- Ties the aramid yarn and the jacket of a fibre cord to the metal tail of an ST plug.
- Datum: the root of the tail; plus is toward the cord.
- The tail is Ø2.8 from 0 to 4.0, with two grooves Ø2.6 and 0.6 wide, centred 1.3 and 2.7 from the root. The yarn is spread over it.
- The jacket, Ø2.85 and soft, butts against the tail's end at 4.0.
- The piece waits on the cord while the fibre is inserted, so it must first slide freely over the jacket.
- A rubber boot goes over it afterwards. Its bore is about 3.6 up to 4.4 and 3.3 up to 7.6, and it can stay stretched by 0.6. Its front bead, Ø3.0, must first pass over this piece and then over the plug's Ø4.0 stem to reach its groove.
- Load: 50 N along the cord, none of it on the fibre.
- Fitted by hand at the bench, 200,000 a year.

The yarn has to be trapped hard on metal and the jacket held more gently, so one sleeve gets two crimps. It is soft C260 brass, cut 7.5 long from 4.0 × 0.4 tube. Its 3.2 bore slides over the jacket and leaves 0.2 all round the tail for yarn.

The first hexagon, 3.5 across flats and 4.4 long, closes to the tail's 2.8 and presses yarn into the grooves. The second, 3.25 across flats, closes to 2.45 and bites 0.4 into the jacket's diameter.

Those sizes follow from the metal available. The tube's section is 4.5 mm² and both hexagons keep 4.4 to 4.5 mm², so the brass changes shape without having to flow far lengthwise. At 50 N that section carries about 11 MPa. The corners are 4.04 and 3.75 across, within the boot's stretch once it is seated. On the way its bead must open by 1.04, about 35%, which rubber takes for a moment; the plug's stem asks for 1.0 in any case.

CAD program (FreeCAD, mm):

```python
"""ST crimp sleeve."""

import math

import FreeCAD as App
import Part
from FreeCAD import Vector

CRIMP_WALL = 0.4
CRIMP_AF = 3.5
JACKET_AF, JACKET_BORE = 3.25, 2.45  # the ST sleeve's second hexagon bites into the jacket
TAIL_D = 2.8
TAIL_L = 4.0
ST_SLEEVE_L = 7.5


def hexagon(af, z0, z1):
    r = af / 2 / math.cos(math.pi / 6)
    angles = [math.radians(90 + 60 * i) for i in range(6)]
    points = [Vector(r * math.cos(a), r * math.sin(a), z0) for a in angles]
    face = Part.Face(Part.makePolygon(points + points[:1]))
    return face.extrude(Vector(0, 0, z1 - z0))


step = TAIL_L + CRIMP_WALL
sleeve = hexagon(CRIMP_AF, 0, step).fuse(hexagon(JACKET_AF, step, ST_SLEEVE_L))
bore = Part.makeCylinder(TAIL_D / 2, TAIL_L).multiFuse([
    Part.makeCone(TAIL_D / 2, JACKET_BORE / 2, CRIMP_WALL, Vector(0, 0, TAIL_L)),
    Part.makeCylinder(JACKET_BORE / 2, ST_SLEEVE_L - step, Vector(0, 0, step)),
])
result = sleeve.cut(bore).removeSplitter()
Part.show(result)
```
